A tracked robot base for 300 kg has a watertight box hull, and this part closes one long side of it; 240 are needed a year. Measured from the hull's rear face (x) and underside (z), it meets a floor sheet folded up at both ends, 1,060 long and 244 high with outer bend radii of 6 mm; a drive bearing housing at x 70, z 55, with a 72.5 mm spigot and four M8 screws at 45° on a 90 mm circle; and three track-frame flanges at x 332, 732 and 930, each with M10 screws 32 mm to either side at z 49 and an 8 mm locating pin at z 73. Plates of 8 mm behind the housing and 12 mm behind the flanges spread a track pull of 3.5 kN and wheel loads of 2.4 kN, while the outside sees mud and hose water.

The plates behind the wall take the concentrated loads, so the wall itself only has to close the box and tie those plates together. S235 sheet of 3 mm does that and welds tight to the floor.

It is a flat laser-cut blank, 1,060 x 244, with no bends and no countersinks, so the same piece serves left and right. The two lower corners have a 6 mm radius to follow the folded floor.

The holes clear what passes through them:

- 73 mm for the 72.5 mm spigot
- 9 mm for the M8 screws
- 11 mm for the M10 screws
- 9 mm for the 8 mm pins, on which a track frame can hang while its screws go in

Powder coat goes on after welding.

The part in build123d (millimetres):

```python
"""Hull side. The origin is the rear lower corner. It lies flat: y is the height above the hull's underside, z the thickness.
HULL_BOTTOM, HULL_TOP and DRIVE_Z are heights above the ground."""

import math
from build123d import *

HULL_L = 1060
HULL_BOTTOM, HULL_TOP = 80, 324
SHEET, BEND_R = 3, 3  # wall thickness
HULL_H = HULL_TOP - HULL_BOTTOM
DRIVE_X, DRIVE_Z = 70, 135
CROSS_X = (332, 732, 930)
FLANGE_BOLTS = [(-32, 46), (32, 46)]  # from the middle of the flange's lower edge
FLANGE_DOWEL, DOWEL_HOLE, FRAME_HOLE = (0, 70), 9, 11  # the frame hangs on its pins while the screws go in
HOUSING_PCD = 90
HOUSING_HOLE = 9
SPIGOT_HOLE = 73
HOUSING_BOLTS = [(HOUSING_PCD / 2 * math.cos(math.radians(a)), HOUSING_PCD / 2 * math.sin(math.radians(a))) for a in (45, 135, 225, 315)]

with BuildPart() as side:
    with BuildSketch() as flat:
        Rectangle(HULL_L, HULL_H, align=Align.MIN)
        fillet(flat.vertices().group_by(Axis.Y)[0], BEND_R + SHEET)
        with Locations((DRIVE_X, DRIVE_Z - HULL_BOTTOM)):
            Circle(SPIGOT_HOLE / 2, mode=Mode.SUBTRACT)
            with Locations(*HOUSING_BOLTS):
                Circle(HOUSING_HOLE / 2, mode=Mode.SUBTRACT)
        with Locations(*[(x, SHEET) for x in CROSS_X]):
            with Locations(*FLANGE_BOLTS):
                Circle(FRAME_HOLE / 2, mode=Mode.SUBTRACT)
            with Locations(FLANGE_DOWEL):
                Circle(DOWEL_HOLE / 2, mode=Mode.SUBTRACT)
    extrude(amount=SHEET)

result = side.part
```
